A robot arm's cast base has a motor standing out of its side, and this part must hide it, keep a 1 mm wire out and take knocks from trolleys, indoors, on 800 arms a year. The base offers a flat side face 159 mm wide and 213 mm high, with six M4 threads 71 mm each side of the centre line, at 22, 108 and 194 mm above the floor. Measured out from that face with the belt taut, the motor reaches 29 mm within 32 mm of the centre line, and its mounting plate, 131 to 143 mm above the floor, reaches 31 mm at 38 mm from the centre line and 23 mm at 68 mm. The two rails that carry the plate, 90 to 131 mm above the floor, reach 24 mm between 47 and 62 mm from the centre line, and each may sit 0.25 mm to either side of its place.

The motor is deepest in the middle, so the cover bulges: 43 mm at the crown, falling in one arc toward 22 mm at the sides. With a 3 mm wall, the inside clears the mounting plate by about 5 mm at its outer corners and by 1.9 mm over its wing tips. The motor can therefore move out less than 1.9 mm from there to tighten its belt.

At 800 a year an ABS moulding in body colour pays, and it needs no paint that could chip. The six screws stand in wells that are open to the outside and to the edge, each with a 3 mm floor on the base's face. The heads are sunk below the bulge, yet a straight hex key reaches them. With walls of 3 mm all round, the two middle wells would pass the outer ends of the rails by only 0.35 mm, and a rail that sits 0.25 mm outward would leave 0.1 mm, which is too little for a moulding this wide. These two walls are therefore 1 mm thinner on the side toward the rails, about 2 mm, which makes the gap 1.35 mm, and 1.1 mm beside such a rail. Sides and wells are drafted by 1.5 to 2°, and nothing undercuts, so a plain two-part mould releases it. The outer edge is rounded to 5 mm against knocks.

The model, in FreeCAD:

```python
"""Base cover."""

import math
import FreeCAD as App
import Part
from FreeCAD import Vector

MOULD_DRAFT = 1.5
CLEARANCE = {3: 3.4, 4: 4.5, 5: 5.5, 6: 6.6, 8: 9}
SIDE_HALF = 80
BASE_COVER_Z, BASE_COVER_EDGE, BASE_COVER_CROWN, BASE_COVER_SCREWS = (4, 212), 22, 43, (71, (22, 108, 194))
RAIL_ROOM = 1  # off the middle wells' walls, on the side toward the motor's rails
SIDES = (1, -1)


def pairs(across, along):
    """Points on both sides of the second axis."""
    return [(side * across, v) for v in along for side in SIDES]


def grown(box, by):
    return box[0] - by, box[1] - by, box[2] + by, box[3] + by


def line(a, b):
    return Part.LineSegment(a, b).toShape()


def arc(a, b, c):
    return Part.Arc(a, b, c).toShape()


def oblong(box, radius, z):
    u0, v0, u1, v1 = box
    r, m = radius, radius * (1 - math.sqrt(0.5))
    return Part.Wire([
        line(Vector(u0 + r, v0, z), Vector(u1 - r, v0, z)),
        arc(Vector(u1 - r, v0, z), Vector(u1 - m, v0 + m, z), Vector(u1, v0 + r, z)),
        line(Vector(u1, v0 + r, z), Vector(u1, v1 - r, z)),
        arc(Vector(u1, v1 - r, z), Vector(u1 - m, v1 - m, z), Vector(u1 - r, v1, z)),
        line(Vector(u1 - r, v1, z), Vector(u0 + r, v1, z)),
        arc(Vector(u0 + r, v1, z), Vector(u0 + m, v1 - m, z), Vector(u0, v1 - r, z)),
        line(Vector(u0, v1 - r, z), Vector(u0, v0 + r, z)),
        arc(Vector(u0, v0 + r, z), Vector(u0 + m, v0 + m, z), Vector(u0 + r, v0, z)),
    ])


def slot(x0, x1, y, width, z):
    """A slot along x, between the centres of its round ends."""
    u0, u1 = sorted((x0, x1))
    r = width / 2
    return Part.Wire([
        line(Vector(u0, y - r, z), Vector(u1, y - r, z)),
        arc(Vector(u1, y - r, z), Vector(u1 + r, y, z), Vector(u1, y + r, z)),
        line(Vector(u1, y + r, z), Vector(u0, y + r, z)),
        arc(Vector(u0, y + r, z), Vector(u0 - r, y, z), Vector(u0, y - r, z)),
    ])


def base_cover_shell(wall):
    """Lying on its rim: x across, y up the base, z outward."""
    half, start = SIDE_HALF - 0.5, -1 if wall else 0
    height = 50

    edge = BASE_COVER_EDGE - 1.1 * wall
    left, right = Vector(-SIDE_HALF, 0, edge), Vector(SIDE_HALF, 0, edge)
    low_left, low_right = Vector(-SIDE_HALF, 0, -2), Vector(SIDE_HALF, 0, -2)
    bulge = Part.Face(Part.Wire([
        line(left, low_left),
        line(low_left, low_right),
        line(low_right, right),
        arc(right, Vector(0, 0, BASE_COVER_CROWN - wall), left),
    ]))

    box = grown((-half, BASE_COVER_Z[0], half, BASE_COVER_Z[1]), -wall)
    inset = height * math.tan(math.radians(2))
    shell = Part.makeLoft([
        oblong(box, 8 - wall, start),
        oblong(grown(box, -inset), 8 - wall - inset, start + height),
    ], True, True)
    shell = shell.common(bulge.extrude(Vector(0, 220, 0)))
    crown = max(shell.Faces, key=lambda f: f.CenterOfMass.z)
    shell = shell.makeFillet(5 - wall, crown.Edges)

    width = 10 + 2 * wall
    flare = height * math.tan(math.radians(MOULD_DRAFT))
    floor = start if wall else 3
    for x, y in pairs(*BASE_COVER_SCREWS):
        inner = x + math.copysign(RAIL_ROOM, x) if wall and y == BASE_COVER_SCREWS[1][1] else x
        well = Part.makeLoft([
            slot(inner, x * 1.3, y, width, floor),
            slot(inner, x * 1.3, y, width + 2 * flare, floor + height),
        ], True, True)
        shell = shell.cut(well)
    return shell.removeSplitter()


cover = base_cover_shell(0).cut(base_cover_shell(3))
radius = CLEARANCE[4] / 2
for x, y in pairs(*BASE_COVER_SCREWS):
    cover = cover.cut(Part.makeCone(radius, radius + 4 * math.tan(math.radians(1)), 4, Vector(x, y, 0)))

result = cover.removeSplitter()
Part.show(result)
```
